A hexagonal jib tube, 221 mm across its upright flats, sits above a slew drive, and two of these plates, one against each flat, carry it lengthwise. From the slew axis and the tube's centre line, the drive's 450 mm round mounting plate has its top 200 mm below, and two 10 mm cross ribs at 160 mm ahead and behind stand out beyond the flats, where they reach 85 mm up. With the jib fully out, the pair must pass 24 kN m and 6.7 kN into the mounting plate; a hose cover under the tube starts 680 mm ahead. The machine works in wet rebound, and 80 plates a year are required.

The load is bending along the jib, so a plate on edge suits it. Each is laser-cut from 10 mm S355 and welded to the tube's flat, the ribs and the mounting plate.

The foot is 360 mm long; at this distance from the centre the round plate offers about 380 mm. With the rib slots deducted, the pair has a modulus of 373 cm³ at the foot: 24 kN m / 373 cm³ = 64 MPa.

Ahead of the foot the plate sweeps up into a tongue that ends 620 mm out, 60 mm short of the hose cover. Without it, the tube's thin wall would take the whole moment at the front edge of the saddle; the tongue feeds it in over a long weld.

Two slots, 10.4 mm wide and 85.2 mm high, let the ribs pass through. They place the plate before welding, and the ribs can be welded on both faces.

CAD program (FreeCAD, mm):

```python
"""Saddle side.

x runs from the slew axis and z from the tube's centre line; the plate is drawn from y = 0, not out at the tube's flat.
"""

import math
import FreeCAD as App
import Part
from FreeCAD import Vector


def corner(a, b, c, r):
    """Start, middle and end of the arc that rounds corner b."""
    u, v = (a - b).normalize(), (c - b).normalize()
    half = u.getAngle(v) / 2
    return b + u * (r / math.tan(half)), b + (u + v).normalize() * (r / math.sin(half) - r), b + v * (r / math.tan(half))


FIT = 0.2  # the gap between a rib and its slot, on each side and above
HEAD_TOP = 170
JIB_Z = 550
DRIVE_HEIGHT = 160
SADDLE_Z, SADDLE_T = HEAD_TOP + DRIVE_HEIGHT - JIB_Z, 20
SADDLE_RIBS, RIB_EAR = (-160, 160), (150, 85)  # each rib stands out through a slot in both sides: to where, how high

low = SADDLE_Z + SADDLE_T
foot, tip = Vector(180, 0, low), Vector(620, 0, -50)
start, middle, end = corner(foot, Vector(250, 0, -120), tip, 150)
arc = Part.Arc(start, middle, end).toShape()
lines = Part.makePolygon([end, tip, Vector(620, 0, 10), Vector(-180, 0, 10), Vector(-180, 0, low), foot, start])
piece = Part.Face(Part.Wire([arc] + lines.Edges)).extrude(Vector(0, 10, 0))

slots = [Part.makeBox(2 * (5 + FIT), 10, RIB_EAR[1] + FIT, Vector(x - 5 - FIT, 0, low)) for x in SADDLE_RIBS]
piece = piece.cut(slots)

result = piece
Part.show(result)
```
